Enamelled wire must not touch the iron of a small 24 V rotor. Each of its five slots needs insulation: 100,000 pieces a year.
- Core: 28 mm long, with a 1 mm plastic insulator on each end. Its slots have the same outline, but are filled at the bottom up to 5.2 mm radius.
- Slot: between teeth 3 mm wide at 72°, closed outside by shoes whose inner radius is 10.7 mm, with a mouth 2.2 mm wide. Corners have 0.35 mm radius.
- Pegs of the end insulators fill the bottom of the slot up to 5.1 mm radius, for a short way in from each end.
- 140 wires of 0.25 mm are wound in through the mouth under tension.
- The piece slides in along the axis by hand, before winding.

I line the slot with one strip of 0.25 mm polyester laminate (DMD), cut on a steel-rule die and folded over a hot mandrel. It keeps its shape when pushed in, and is thin enough to leave the room to the copper.

The section follows the slot: a floor, two flanks along the teeth, and a lip under each shoe. The lips end at the 2.2 mm mouth, so the wire enters freely yet cannot reach the shoes' inner faces. The floor lies at 5.3 mm radius, 0.1 mm above the bottom of the insulators' slots and 0.2 mm above their pegs, so the liner slides past them. Its folds have 0.5 mm outside radius and clear the slot's corners.

It is 30 mm long, through the core and both end insulators. The sharp edge of the iron, where tight wire would cut first, is covered. The winding then holds the liner in place.

CAD program (CadQuery, mm):

```python
"""Slot liner. Folded film between the wire and the iron, through the pack and both insulators."""

from math import asin, cos, degrees, radians, sin, tan
import cadquery as cq

FIT = 0.2  # play between moulded, drawn, punched or drilled faces
SLOTS = 5
SLOT_PITCH = 360 / SLOTS
ROTOR_D = 24
TOOTH_W = 3
SHOE_T = 1.3
SLOT_MOUTH = 2.2
LAMINATION_T, LAMINATIONS = 0.5, 56
STACK_L = LAMINATIONS * LAMINATION_T
INSULATOR_T = 1
PEG_R = 5.1
LINER_T, LINER_BEND_R, LINER_L = 0.25, 0.25, STACK_L + 2 * INSULATOR_T


def polar(r, angle):
    return r * cos(radians(angle)), r * sin(radians(angle))


def liner_path():
    """The corners of a slot liner's outer face: a lip under each shoe, both flanks, and a floor above the insulators' pegs."""
    r, half, floor = ROTOR_D / 2 - SHOE_T, radians(SLOT_PITCH / 2), PEG_R + FIT
    lip = polar(r, degrees(asin(SLOT_MOUTH / 2 / r)))
    top = polar(r, degrees(half - asin(TOOTH_W / 2 / r)))
    foot = (floor, floor * tan(half) - TOOTH_W / 2 / cos(half))
    return [lip, top, foot] + [(x, -y) for x, y in (foot, top, lip)]


path = liner_path()
section = (
    cq.Sketch()
    .polygon([*path, path[0]])
    .vertices("not >X")
    .fillet(LINER_BEND_R + LINER_T)
    .reset()
    .wires()
    .offset(-LINER_T, mode="s")
    .reset()
    .push([(path[0][0], 0)])
    .rect(SHOE_T, SLOT_MOUTH, mode="s")
    .reset()
)

result = cq.Workplane("XY").placeSketch(section).extrude(LINER_L)
```
